Oil at 175 bar would push a rubber seal into the 0.05 to 0.12 mm gap between a pump's bearing block and the wall behind it, and this part must stop that. The seal lies in a groove 2 mm deep, shaped like a 3 round two axes 31.4 mm apart. On the low-pressure side it leaves a space from 11.2 to 12.6 mm from those axes, above a rubber ledge 1.1 mm high. Between the axes the groove bends back round a point 3 mm from their middle, toward the pump's inlet. Its ends turn outward round points 18.5 mm from each axis, 146° round from the direction of the outlet. The groove's ends open at the block's edge, 18.2 mm from the axes, close to a bore wall that the block slides along. Mineral oil, -20 to 80 °C; 12,000 a year.

The strip must be stiffer than the rubber yet follow the wall as the gap changes, so it is PA6, injection moulded to the groove's 3 shape.

It is 1.3 mm wide: it backs the seal at 12.6 mm and keeps 0.1 mm from the groove's inner wall, so it drops in easily. It is 1.1 mm high. With the 1.1 mm ledge that makes 2.2 mm, in a space of 2.05 to 2.12 mm from groove floor to wall. The rubber ledge is therefore always squeezed a little and holds the strip against the wall, across the gap.

The ends are cut to the block's own outline, so they clear the bore when the strip is cool and dry. Heat and damp make PA6 grow about 1% more than the aluminium block, or 1.3 mm over the strip's 135 mm, so in use the ends do touch the bore. Held back by that 1%, a section of 1.43 mm2 at 1000 MPa presses with about 14 N, too little to hold the block or harm the bore. The section is even and plain, and fills and cools evenly.

The model, in CadQuery:

```python
"""Backup strip."""

from math import sqrt, radians, cos, sin
import cadquery as cq

MODULE = 2.5
TEETH = 12
SHIFT = 0.3
CENTRES = 31.4
BORE = MODULE * (TEETH + 2 + 2 * SHIFT)
MID = CENTRES / 2
BLOCK_D = BORE - 0.05
BLOCK_WAIST_R = 6
TRACK_IN = 11.2
TRACK_WAIST, TRACK_BEND, TRACK_WRAP = -3, 18.5, 146  # centres of the groove's reverse bends: x at the waist, radius and angle at the tails
BACKUP_R, BACKUP_W, BACKUP_H = TRACK_IN + 0.1, 1.3, 1.1


def polar(r, angle):
    return cq.Vector(r * cos(radians(angle)), r * sin(radians(angle)), 0)


def block_outline():
    r = BLOCK_D / 2
    reach = r + BLOCK_WAIST_R
    waist = sqrt(reach**2 - MID**2)
    x, y = waist * r / reach, MID * (1 - r / reach)
    return (
        cq.Workplane("XY")
        .moveTo(x, y)
        .threePointArc((0, MID + r), (-x, y))
        .threePointArc((BLOCK_WAIST_R - waist, 0), (-x, -y))
        .threePointArc((0, -MID - r), (x, -y))
        .threePointArc((waist - BLOCK_WAIST_R, 0), (x, y))
        .close()
    )


def track_line(r):
    """A 3 at radius r round both journals, open to the inlet; its tails turn outward where the teeth seal.

    At the groove's inner wall, r = 11.2, outlet oil presses on the 965 mm2 of the block outside it,
    against 835 to 905 mm2 on the gear side.
    The surplus lies in the deep waist, so that it presses the block on near its middle.
    """
    axis, waist = cq.Vector(0, MID, 0), cq.Vector(TRACK_WAIST, 0, 0)
    tail, bend = axis + polar(TRACK_BEND, TRACK_WRAP), TRACK_BEND - r
    upper = [tail + polar(bend, TRACK_WRAP + 90), tail + polar(bend, TRACK_WRAP + 135), axis + polar(r, TRACK_WRAP),
             axis + polar(r, 0), axis + (waist - axis).normalized() * r]
    points = [*upper, waist - cq.Vector((waist - axis).Length - r, 0, 0), *[cq.Vector(p.x, -p.y, 0) for p in reversed(upper)]]
    return [(p.x, p.y) for p in points]


def track_band(inner, outer):
    a, b = track_line(inner), track_line(outer)[::-1]
    band = cq.Workplane("XY").moveTo(*a[0])
    for k in range(1, 10, 2):
        band = band.threePointArc(a[k], a[k + 1])
    band = band.lineTo(*b[0])
    for k in range(1, 10, 2):
        band = band.threePointArc(b[k], b[k + 1])
    return band.close()


inner = BACKUP_R
width = BACKUP_W
height = BACKUP_H

result = track_band(inner, inner + width).extrude(height).intersect(block_outline().extrude(height))
```
